Driven by a servo motor's brass pinion (8 teeth, module 0.3, shifted out by 0.4 module, 7.05 mm away), this wheel does 5,600 rpm and gives a ratio of 39:8. It takes 12 N at the teeth at stall and sits pressed on 11 stub teeth of module 0.3, 3.6 mm across and 1.0 mm long. From the shoulder above it, another wheel turns 0.3 mm higher and a fixed plate lies 1.15 mm lower, while fixed walls stand 6.2 mm from its axis. It runs in grease, must be as light as its load allows, and is made 20,000 times a year.

With 12 N on the teeth, steel isn't needed. On 0.9 mm of width the root sees roughly 3 x 12 / (0.9 x 0.3) = 130 MPa, well within 7075-T6, and the wheel weighs about 0.24 g where steel would weigh nearly three times as much.

Bare aluminium would wear against brass at this speed, so the teeth are hard anodised. The coat thickens each tooth by about 0.025 mm, and the teeth are therefore cut 0.03 mm thin.

The wheel is a plain disc, turned, broached and hobbed. Its 39 teeth, shifted in by 0.4 module, measure 12.06 mm over the tips and clear the walls. The toothed hole is 0.03 mm tight on the stub's tips, and is plugged in the bath so that the coat doesn't alter the fit.

The model, in CadQuery:

```python
"""First wheel. z = 0 is its underside; the shoulder above it rests on its top face, at z = 0.9."""

import math
import cadquery as cq

STAGES = [(0.3, 8, 39, 0.03), (0.3, 11, 41, 0.02), (0.3, 11, 41, 0.02), (0.4, 11, 33, 0.015)]  # 0.3 is the finest hob
SHIFT, PRESSURE_ANGLE = 0.4, 20  # pinions are shifted out, wheels in
STUB_D = {1: 3.6, 2: 3.6, 3: 4.8}  # the turned-down teeth that go into the wheel
STUB_PRESS = {1: 0.03, 2: 0.02, 3: 0.02}
WHEEL_WIDTH = {1: 0.9, 2: 1.2, 3: 2.25, 4: 4.0}
RECESS_D, RECESS_DEPTH = 9.6, {2: 0.6, 3: 1.0}


def polar(radius, degrees):
    return radius * math.cos(math.radians(degrees)), radius * math.sin(math.radians(degrees))


def wheel_tip(n):
    module, _, teeth, _ = STAGES[n - 1]
    return module * (teeth + 2 - 2 * SHIFT)


def toothed(z, module, teeth, shift, thinning, outside):
    """Involute teeth at height z, the first on +X."""
    pitch_r, alpha = module * teeth / 2, math.radians(PRESSURE_ANGLE)
    base_r, root_r, tip_r = pitch_r * math.cos(alpha), pitch_r + module * (shift - 1.25), outside / 2
    thickness = module * (math.pi / 2 + 2 * shift * math.tan(alpha)) - thinning

    def half_tooth(r):
        roll = math.acos(min(base_r / r, 1))
        return math.degrees(thickness / 2 / pitch_r + math.tan(alpha) - alpha - math.tan(roll) + roll)

    foot_r, step = root_r + module / 4, 360 / teeth
    start_r = max(base_r, foot_r)
    flank = [start_r + (tip_r - start_r) * (k / 4) ** 1.5 for k in range(5)]
    outline = cq.Workplane("XY", origin=(0, 0, z)).moveTo(*polar(foot_r, -half_tooth(foot_r)))
    for k in range(teeth):
        middle = k * step
        rising = [polar(r, middle - half_tooth(r)) for r in flank]
        falling = [polar(r, middle + half_tooth(r)) for r in reversed(flank)]
        if start_r > foot_r:
            outline = outline.lineTo(*rising[0])
        outline = (
            outline.spline(rising[1:], includeCurrent=True)
            .threePointArc(polar(tip_r, middle), falling[0])
            .spline(falling[1:], includeCurrent=True)
        )
        if start_r > foot_r:
            outline = outline.lineTo(*polar(foot_r, middle + half_tooth(foot_r)))
        outline = outline.threePointArc(
            polar(root_r, middle + step / 2), polar(foot_r, middle + step - half_tooth(foot_r))
        )
    return outline.close()


def pinion_teeth(n, outside):
    module, teeth, _, thinning = STAGES[n]
    return toothed(0, module, teeth, SHIFT, thinning, outside)


def wheel_teeth(n, z=0):
    module, _, teeth, thinning = STAGES[n - 1]
    return toothed(z, module, teeth, -SHIFT, thinning, wheel_tip(n))


def stub_hole(n):
    """The toothed hole into which pinion n's stub is pressed."""
    return pinion_teeth(n, STUB_D[n] - STUB_PRESS[n])


n = 1

gear = wheel_teeth(n).extrude(WHEEL_WIDTH[n]).cut(stub_hole(n).extrude(WHEEL_WIDTH[n]))
if n in RECESS_DEPTH:
    recess = cq.Workplane("XY", origin=(0, 0, WHEEL_WIDTH[n])).circle(RECESS_D / 2).extrude(-RECESS_DEPTH[n])
    gear = gear.cut(recess)

result = gear
```
